A round cover closes the underside of a robot's base. The joint needs a seal against dust and splashes (IP54).

- The cover is a flat disc of Ø204, in a recess of Ø206.
- The opening behind it is Ø174.
- Six M4 screws on a Ø190 circle pass through spacer rings of 7 mm outside diameter, which set the gap between cover and recess floor to 2.8 mm.
- The rings must not fall out while the cover is offered up from below.
- The cover comes off only for service of the motor above it.
- 400 a year.

The cover is held by only six screws, so the seal must close at low pressure. Closed-cell foam does that and soaks up no water. A 4 mm sheet squeezed to 2.8 mm is compressed by 30 %, and the rings stop the screws from crushing it further.

The outside is Ø205.5, which leaves 0.25 mm a side in the recess. The inside follows the Ø174 opening. That gives a band 15.75 mm wide, with more than 4 mm of foam on either side of each hole.

The six holes are Ø6.6, 0.4 mm smaller than the rings, so the foam grips them during fitting. A steel-rule die cuts outline, opening and holes in one stroke.

CAD program (FreeCAD, mm):

```python
"""Base gasket."""

import FreeCAD as App
import Part
from FreeCAD import Vector
import math

BASE_OPENING_D = 174
BASE_COVER_D = 204
GASKET_T, FOAM_STOP = 4, (4.3, 7, 2.8)  # closed-cell foam, and the spacer rings that its screws clamp
FOAM_GRIP = 0.4


def circle_of(count, pcd):
    angles = [math.radians(360 * k / count) for k in range(count)]
    return [Vector(pcd / 2 * math.cos(a), pcd / 2 * math.sin(a), 0) for a in angles]


BASE_COVER_SCREWS = circle_of(6, 190)

SPACER_HOLE = FOAM_STOP[1] - FOAM_GRIP

gasket = Part.makeCylinder((BASE_COVER_D + 1.5) / 2, GASKET_T)
holes = [Part.makeCylinder(SPACER_HOLE / 2, GASKET_T + 2, p - Vector(0, 0, 1)) for p in BASE_COVER_SCREWS]
opening = Part.makeCylinder(BASE_OPENING_D / 2, GASKET_T + 2, Vector(0, 0, -1))

result = gasket.cut(holes + [opening])
Part.show(result)
```
